Design the body that carries a 96-well PCR plate, or loose 0.2 ml tubes, on an orbital shaker; 2,000 are needed a year. Taking the centre of the holder's floor as datum, the wells stand upright in 12 columns and 8 rows at 9 mm pitch, are 5.8 to 6.0 mm across at the shoulder and end in a 17° included cone 11 mm long; tubes are 21 mm long. The floor is 117 × 80.5 mm between tabs centred at ±30 mm along the long sides (22 mm wide) and ±19.5 mm along the short sides (13.5 mm wide), with lips that reach 1.8 mm inwards from 5.5 mm above the floor. A hand seats the plate with at most 30 N, the orbit pushes sideways with up to 22 N, and the body must weigh under 40 g, stay below 30 mm high, rinse through with water and ethanol, and pass a 3 mm swab at every well.

Thirty newtons over 96 wells allows 0.31 N each, so the body itself must be a soft spring. I use closed-cell EVA/EPDM foam of 0.15 g/cm³: 206 cm³ weighs 31 g. A pre-foamed blank is pressed hot in a mould, which forms every pocket and ledge at once.

Each pocket is square, so a round well touches four lines. A 5.9 mm mouth leads to a 5.5 mm throat, 0.25 mm tight a side on a 6.0 mm well. Below 4 mm the walls follow the 17° cone and stop that well about 12.9 mm in. A drain, 3.35 mm at its narrowest, passes the swab.

Eight recesses, 1.8 mm deep and 1 mm wider than the tabs, end on ledges 5.5 mm up; the band below springs under the lips. The block is widest there, 117 × 80.5 mm, and drafts 1° both ways from that parting line. At 27 mm high, it keeps a fully pushed tube 6 mm off the floor.

The part in CadQuery (millimetres):

```python
"""Insert."""

from math import atan, degrees, radians, tan

import cadquery as cq

LENGTH, WIDTH, HEIGHT = 117, 80.5, 27
CORNER_R = 7
LEDGE_Z = 5.5
TOP_EDGE_R = 0.4
BASE_EDGE_R = 2
DRAFT = 1  # on all upright walls
LONG_RECESS_W, LONG_RECESS_SPACING = 23, 60
SHORT_RECESS_W, SHORT_RECESS_SPACING = 14.5, 39
RECESS_DEPTH = 1.8
RECESS_EDGE_R = 0.8
BEAD_R = 0.5  # alike in all eight recesses
BEAD_GAP = 1  # between bead and ledge
COLUMNS, ROWS, PITCH = 12, 8, 9
MOUTH = 5.9  # square, in the top face
POCKET_R = 1
LEAD_IN = 0.5  # deep, from the mouth to the throat
THROAT = 5.5  # +-0.2: 0.5 tight on a tube's 6.0 shoulder, 0.3 on a slim 5.8 well
THROAT_DEPTH = 4  # a seated tube is 12.9 in and stands 8 proud
SEAT_ANGLE = 17  # included, the cone of a 0.2 ml tube
SEAT_DEPTH = 8.4
DRAIN_D = 4  # from the seat out through the flat underside, for rinsing


def rounded_rect(length, width, radius):
    """A rectangle with rounded corners."""
    return cq.Sketch().rect(length, width).vertices().fillet(radius).reset()


def pocket_room():
    """The room of one pocket, upside down, with its mouth at z = 0."""
    # Lead-in, throat and seat
    throat_r = POCKET_R - (MOUTH - THROAT) / 2
    draw_in = (THROAT_DEPTH - LEAD_IN) * tan(radians(DRAFT))
    lead_in = (
        cq.Workplane()
        .placeSketch(rounded_rect(MOUTH, MOUTH, POCKET_R))
        .extrude(LEAD_IN, taper=degrees(atan((MOUTH - THROAT) / 2 / LEAD_IN)))
    )
    throat = (
        cq.Workplane(origin=(0, 0, LEAD_IN))
        .placeSketch(rounded_rect(THROAT, THROAT, throat_r))
        .extrude(THROAT_DEPTH - LEAD_IN, taper=DRAFT)
    )
    seat_w = THROAT - 2 * draw_in
    seat = (
        cq.Workplane(origin=(0, 0, THROAT_DEPTH))
        .placeSketch(rounded_rect(seat_w, seat_w, throat_r - draw_in))
        .extrude(SEAT_DEPTH - THROAT_DEPTH, taper=SEAT_ANGLE / 2)
    )

    # Drain
    drain = (
        cq.Workplane(origin=(0, 0, SEAT_DEPTH))
        .circle(DRAIN_D / 2)
        .extrude(HEIGHT - SEAT_DEPTH, taper=DRAFT)
    )
    return lead_in.union(throat).union(seat).union(drain)


def is_recess_mouth(v):
    """Whether a corner of the body's outline is at the mouth of a recess."""
    on_long_side = abs(abs(v.Y) - WIDTH / 2) < 1e-3
    on_short_side = abs(abs(v.X) - LENGTH / 2) < 1e-3
    return (on_long_side and abs(v.X) < LENGTH / 2 - CORNER_R - 1) or (
        on_short_side and abs(v.Y) < WIDTH / 2 - CORNER_R - 1
    )


def plain_block():
    """The insert's outside, without its pockets."""
    # Base band
    base = (
        cq.Workplane(cq.Plane(origin=(0, 0, LEDGE_Z), xDir=(1, 0, 0), normal=(0, 0, -1)))
        .placeSketch(rounded_rect(LENGTH, WIDTH, CORNER_R))
        .extrude(LEDGE_Z, taper=DRAFT)
        .faces("<Z")
        .edges()
        .fillet(BASE_EDGE_R)
    )

    # Body with its recesses
    outline = (
        rounded_rect(LENGTH, WIDTH, CORNER_R)
        .rarray(LONG_RECESS_SPACING, WIDTH, 2, 2)
        .rect(LONG_RECESS_W, 2 * RECESS_DEPTH, mode="s")
        .reset()
        .rarray(LENGTH, SHORT_RECESS_SPACING, 2, 2)
        .rect(2 * RECESS_DEPTH, SHORT_RECESS_W, mode="s")
        .reset()
        .vertices()
        .filter(is_recess_mouth)
        .fillet(RECESS_EDGE_R)
        .reset()
    )
    body = (
        cq.Workplane(origin=(0, 0, LEDGE_Z))
        .placeSketch(outline)
        .extrude(HEIGHT - LEDGE_Z, taper=DRAFT)
    )
    block = base.union(body).faces(">Z").edges().fillet(TOP_EDGE_R)

    # A bead across the foot of each recess
    long_bead = (
        cq.Workplane()
        .cylinder(LONG_RECESS_W + 2 * BEAD_R, BEAD_R)
        .rotate((0, 0, 0), (0, 1, 0), 90)
        .val()
    )
    short_bead = (
        cq.Workplane()
        .cylinder(SHORT_RECESS_W + 2 * BEAD_R, BEAD_R)
        .rotate((0, 0, 0), (1, 0, 0), 90)
        .val()
    )
    foot = cq.Workplane(origin=(0, 0, LEDGE_Z + BEAD_GAP + BEAD_R))
    long_beads = foot.rarray(
        LONG_RECESS_SPACING, WIDTH - 2 * RECESS_DEPTH, 2, 2
    ).eachpoint(lambda loc: long_bead.moved(loc), True)
    short_beads = foot.rarray(
        LENGTH - 2 * RECESS_DEPTH, SHORT_RECESS_SPACING, 2, 2
    ).eachpoint(lambda loc: short_bead.moved(loc), True)
    return block.union(long_beads).union(short_beads)


block = plain_block()
pocket = pocket_room().rotate((0, 0, 0), (1, 0, 0), 180).val()
pockets = (
    cq.Workplane(origin=(0, 0, HEIGHT))
    .rarray(PITCH, PITCH, COLUMNS, ROWS)
    .eachpoint(lambda loc: pocket.moved(loc), True)
)

result = block.cut(pockets)
```
